The left front wheel of a small indoor robot car turns about two ball joints, and this part joins them to the wheel's fixed shaft and the steering. From the point where steering axis and wheel axis cross, x runs outboard, y rearward and z up. The ball joints' inner rings, 9 mm wide, bear on the part at z −18.5 and +25.5, each under an M5x20 screw. The shaft lies along x, 12 mm round with flats 10 mm apart that face fore and aft; a plate 20 wide and 28 high, with holes for M4 at 12 x 19, presses it in from the front. The tie rod's ball, drilled for M4, has its lower face at (−14, 38, −3); its rod slopes 19 in 48.5 and brings up to 600 N sideways. A knock brings 300 N in any direction to the 140 mm tyre, 40 mm outboard. We need 200 a year.

The part has to hold a shaft, two joints and a lever in exact relation, so I mill it in one piece from 6061-T6. At 200 a year a casting die doesn't pay.

The core is a block 20 wide and 28 high, with a 9 mm column up and down to the ball joints, tapped M5. A slot 12.1 high takes the shaft. It is 9.7 deep, so the 10 mm flats stand 0.3 proud and the plate really clamps them.

The bored columns are slender. A 300 N push sideways at the floor puts 300 x 100/53 = 566 N on the lower joint, 9 mm below the block: 566 x 9/65 = 78 MPa. The same push at the tyre's top is worse, as the upper column is longer: it puts 300 x 93/53 = 526 N on the upper joint, 16 mm above the block, and 526 x 16/65 = 130 MPa. 6061-T6 yields at about 240 MPa, so both columns hold.

The steering arm is 6 mm thick and tapers from the block's full width to a rounded end, tapped M4. The rod bends its root with at most 600 x 28/400 + 235 x 28/120 = 97 MPa.

The model, in CadQuery:

```python
"""Left knuckle. The origin is where the kingpin crosses the axle."""

import cadquery as cq

AXLE_Y = 200
AXLE_Z = 70
STUB_D = 12
STUB_FLATS = 10
KINGPIN_X = 116
LOWER_JOINT = (KINGPIN_X, 47)
UPPER_JOINT = (KINGPIN_X, 100)
BALL_W = 9
UPRIGHT_W = 20
UPRIGHT_HALF_H = 14
CLAMP_GAP = 0.3
CLAMP_SCREWS = (12, 19)
TIE_BALL = (102, -162, 73)
LINK_BALL_W = 12
STEER_ARM_T, STEER_ARM_R = 6, 5.5


def level(z):
    return cq.Workplane("XY", origin=(0, 0, z))


CLAMP_FACE_Y = CLAMP_GAP - STUB_FLATS / 2

tip = cq.Vector(TIE_BALL[0] - KINGPIN_X, TIE_BALL[1] + AXLE_Y)
arm_top = TIE_BALL[2] - LINK_BALL_W / 2 - AXLE_Z
low, high = LOWER_JOINT[1] + BALL_W / 2 - AXLE_Z, UPPER_JOINT[1] - BALL_W / 2 - AXLE_Z

upright = cq.Workplane("XY", origin=(0, (CLAMP_FACE_Y + UPRIGHT_W / 2) / 2, 0)).box(
    UPRIGHT_W, UPRIGHT_W / 2 - CLAMP_FACE_Y, 2 * UPRIGHT_HALF_H
)
barrel = level(low).circle(BALL_W / 2).extrude(high - low)

# the steering arm leans inward, so that the inner wheel turns further
lean = cq.Vector(tip.y - UPRIGHT_W / 2, -tip.x).normalized() * STEER_ARM_R
arm_end = tip + cq.Vector(-lean.y, lean.x)
right, left = tip + lean, tip - lean
steer_arm = (
    level(arm_top)
    .moveTo(-UPRIGHT_W / 2, UPRIGHT_W / 2)
    .lineTo(UPRIGHT_W / 2, UPRIGHT_W / 2)
    .lineTo(right.x, right.y)
    .threePointArc((arm_end.x, arm_end.y), (left.x, left.y))
    .close()
    .extrude(-STEER_ARM_T)
)

# the slot for the shaft's flats
shaft_slot = cq.Workplane("XY").box(2 * UPRIGHT_W, STUB_FLATS, STUB_D + 0.1)

knuckle = (
    upright.union(barrel)
    .union(steer_arm)
    .copyWorkplane(level(arm_top))
    .pushPoints([(tip.x, tip.y)])
    .hole(4, STEER_ARM_T)
    .copyWorkplane(level(high))
    .pushPoints([(0, 0)])
    .hole(5, high - low)
    .cut(shaft_slot)
    # the clamp's threads
    .copyWorkplane(cq.Workplane("XZ", origin=(0, CLAMP_FACE_Y, 0)))
    .rarray(*CLAMP_SCREWS, 2, 2)
    .hole(4, UPRIGHT_W / 2 - CLAMP_FACE_Y)
)

result = knuckle
```
